A light classroom robot, 514 g in all, drives on two wheels over tables, smooth floors and printed mats. This job is the tyre, two per robot and 6,000 a year.

It sits on a plastic rim 53.5 mm in diameter and 15 mm wide. The rim has a raised bead round its middle, 5 mm wide and 0.3 high, and falls away by 0.13 mm in radius toward both edges. Once fitted, the tyre should run at a radius of 33 mm, because the robot's floor clearance depends on it.

Each tyre normally carries 1.8 N, and 28 N when somebody leans on the robot. The motor can stall at 0.07 N m, and the tyre must not creep round the rim then. Pupils fit it by hand, without glue.

Grip on the rim has to come from stretch alone. A 52.3 mm bore on the 53.5 mm seat strains the section by about 2 %. In soft natural rubber at about 2.5 MPa, with 88 mm² of section, that is 4.4 N of hoop tension, or 28 N of pressure all round. At a friction of 0.5 it holds 14 N, and the stalled motor pulls 0.07 / 0.0267 = 2.6 N.

Stretching also adds 0.5 mm to the outside radius, so the tyre is moulded at 65 mm diameter to run at 33 mm radius.

The tread is crowned by 1.3 mm, so the middle carries the light load. There a continuous rib, 3.4 mm wide between two grooves and only nicked at its edges, rolls smoothly. Shallow gaps divide each shoulder into blocks, 28 pitches round. The tyre is pressed and cured between two halves that form the shoulders, with two thin slides for the rib and its grooves.

CAD program (CadQuery, mm):

```python
"""Tyre."""

import math
import cadquery as cq

WHEEL_D = 65
WHEEL_W = 15
RIM_D = 53.5
TYRE_STRETCH, TYRE_CROWN = 1.2, 1.3
TREAD_BLOCKS, TREAD_DEPTH, TREAD_RIB, TREAD_GROOVE, TREAD_GAP, TREAD_POCKET = 28, 0.8, 4, 0.6, 1.3, 3.2


def row(count, pitch):
    return [(k - (count - 1) / 2) * pitch for k in range(count)]


r, bore, half = WHEEL_D / 2, (RIM_D - TYRE_STRETCH) / 2, WHEEL_W / 2
slope = math.degrees(math.atan(TYRE_CROWN / (half - TREAD_RIB / 2)))
tyre = (
    cq.Workplane("XZ")
    .moveTo(r - TYRE_CROWN, half)
    .lineTo(bore, half)
    .lineTo(bore, -half)
    .lineTo(r - TYRE_CROWN, -half)
    .threePointArc((r, 0), (r - TYRE_CROWN, half))
    .close()
    .revolve(360, (0, 0), (0, 1))
)
grooves = (
    cq.Workplane("XZ")
    .pushPoints([(r, z) for z in row(2, TREAD_RIB)])
    .rect(TREAD_DEPTH + 0.4, TREAD_GROOVE)
    .revolve(360, (0, 0), (0, 1))
)

# the gaps round one pair of tread blocks
shoulder = cq.Workplane("XY", origin=(r - TREAD_DEPTH + 0.1, 0, TREAD_RIB / 2)).transformed(rotate=(0, -slope, 0))
outward = (False, True, False)
pocket = (
    shoulder.transformed(offset=(0, 0, 2.4))
    .box(2, TREAD_POCKET, half, centered=outward)
    .rotate((0, 0, 0), (0, 0, 1), 180 / TREAD_BLOCKS)
)
pitch = (
    shoulder.box(2, TREAD_GAP, half, centered=outward)
    .union(shoulder.transformed(offset=(0, 0, -1)).box(2, TREAD_GROOVE, 1, centered=outward))
    .union(pocket)
    .mirror("XY", union=True)
)
gaps = (
    cq.Workplane("XY")
    .polarArray(0, 0, 360, TREAD_BLOCKS)
    .eachpoint(lambda loc: pitch.val().moved(loc))
)

result = tyre.cut(grooves).cut(gaps)
```
